- Closes the underside of a drone's hollow front arm. The arm, a channel of glass-filled nylon with 1.2 mm walls, is too soft in twist while open.
- Datum: hinge axis x 0, motor axis x 95.6.
- The channel starts at x 8.2 and ends at a round plate of 10.8 mm radius about the motor axis. Its mouth is 9.5 mm wide, 9.1 at x 77, and flares to 10.5 at x 82 and 12.5 at x 86.
- The arm's underside falls evenly by 4.7 mm from x 7 to x 83; the cover lies flush with it.
- Bosses in the arm for 1.7 mm screws: x 30 and 68.6, tips 2.8 mm above the underside.
- A lamp at x 53.6 shines down: flange 8 x 5.2 mm, lens 4 mm across.
- Wires lie from 3.3 mm above the underside; between x 19 and the hinge they dip to 2.4 mm, in the middle of the channel.
- Load: 2.7 N of lift, taken as 10 mm off the arm's centreline.
- 120,000 a year, outdoors.

The twist to be carried is 2.7 N x 10 mm = 27 N mm. The stress is small; stiffness is the point. An open channel twists easily, and joining both its walls makes a closed tube that is tens of times stiffer. The cover must therefore carry shear along both edges, which two screws alone can't do.

So it has a lip along each side, 2.8 mm high and about 0.9 mm thick, glued to the channel's wall across a gap of about 0.08 mm. The lips end below the wires, and at the hinge end they pass beside them. Moulded PA6-GF30 matches the arm, so both expand alike and the glue isn't strained by temperature.

The floor is 1.2 mm thick. Two raised seats meet the arm's bosses, with 3.6 mm wells that sink the screw heads. The screws hold the cover while the glue sets. Between them a 6.4 mm ring with a 4.1 mm hole takes the lamp.

The model, in build123d:

```python
"""Front arm cover. Lies flush in the channel and is glued to both walls by its lips, so that the arm is a closed tube."""

import math
from build123d import *

DRAFT = 1.0
SHELL = 1.2
CLEAR = 2.0
FRONT = dict(hinge=(39, -55), foot=41.5, motor=(128, -90), cup=46.5, fold=95)
REAR = dict(hinge=(42.5, 21), foot=34.3, motor=(111, 92), cup=44, fold=45)
BEAM_START = 7
BEAM_HALF = 6
BEAM_TOP_Z = 16.8
BEAM_LOW_Z = -2.2
CUP_D = 25.2
CUP_H = 12.5
CUP_ROOM_D = 21.4
COVER_T = 1.2
COVER_LIP, GLUE_GAP = (0.9, 2.8), 0.08
COVER_SCREWS, LAMP_BACK = (30, 27), 42  # from the hinge, and back from the motor


def lean(height, degrees=DRAFT):
    return abs(height) * math.tan(math.radians(degrees))


def rod(a, b, d, d_end=None):
    """A round bar or cone from point a to point b."""
    way = Vector(b) - Vector(a)
    plane = Plane(Vector(a), z_dir=way)
    return Solid.make_cylinder(d / 2, way.length, plane) if d_end in (None, d) else Solid.make_cone(d / 2, d_end / 2, way.length, plane)


def post(x, y, d, tip, root, draft=DRAFT):
    """An upright boss or cored hole, d across at its tip and wider at its root."""
    return rod((x, y, tip), (x, y, root), d, d + 2 * lean(root - tip, draft))


def skin(*outlines):
    """A ruled solid through outlines, each a list of corners."""
    return Solid.make_loft([Wire.make_polygon(corners) for corners in outlines], True)


def reach(arm):
    return math.dist(arm["hinge"], arm["motor"])


def cup_z(arm):
    return arm["cup"] - arm["foot"]


def beam_z(arm, x):
    """Underside and top of the beam, which tapers and falls toward the cup."""
    part = (x - BEAM_START) / (reach(arm) - CUP_D / 2 - BEAM_START)
    return BEAM_LOW_Z + (cup_z(arm) - CUP_H + 0.6 - BEAM_LOW_Z) * part, BEAM_TOP_Z + (cup_z(arm) - 0.6 - BEAM_TOP_Z) * part


def cover_screws(arm):
    """Where the arm cover is screwed: x, and the height at which it meets its boss."""
    return [(x, beam_z(arm, x)[0] + 2.8) for x in (COVER_SCREWS[0], reach(arm) - COVER_SCREWS[1])]


def lamp_seat(arm):
    x = reach(arm) - LAMP_BACK
    return x, beam_z(arm, x)[0] + COVER_T + 0.5


front = True

arm = FRONT if front else REAR
def section(x, half):
    low, (thick, high) = beam_z(arm, x)[0], COVER_LIP
    edge = half - lean(high)
    corners = [(half, low), (edge, low + high), (edge - thick + 0.1, low + high), (edge - thick, low + COVER_T)]
    return [(x, y, z) for y, z in corners + [(-y, z) for y, z in corners[::-1]]]
end, half = reach(arm) - CUP_D / 2, BEAM_HALF - SHELL - GLUE_GAP - 0.05
lamp_x, lamp_z = lamp_seat(arm)
with BuildPart() as cover:
    add(skin(section(BEAM_START + SHELL + 0.15, half), section(end - 6, half - 0.2), section(end - 1, half + 0.5), section(end + 3, half + 1.5)))
    add(post(reach(arm), 0, CUP_ROOM_D + 0.5, 20, -20, 0), mode=Mode.SUBTRACT)
    add([post(x, 0, 5.7, z, z - 2.3) for x, z in cover_screws(arm)] + [post(lamp_x, 0, 6.4, lamp_z, lamp_z - 1.1)])
    add([post(x, 0, 3.6, z - 1.2, z - 5) for x, z in cover_screws(arm)], mode=Mode.SUBTRACT)
    add([post(x, 0, CLEAR, z + 1, z - 2, 0) for x, z in cover_screws(arm)] + [post(lamp_x, 0, 4.1, lamp_z + 1, lamp_z - 4, 0)], mode=Mode.SUBTRACT)

result = cover.part
```
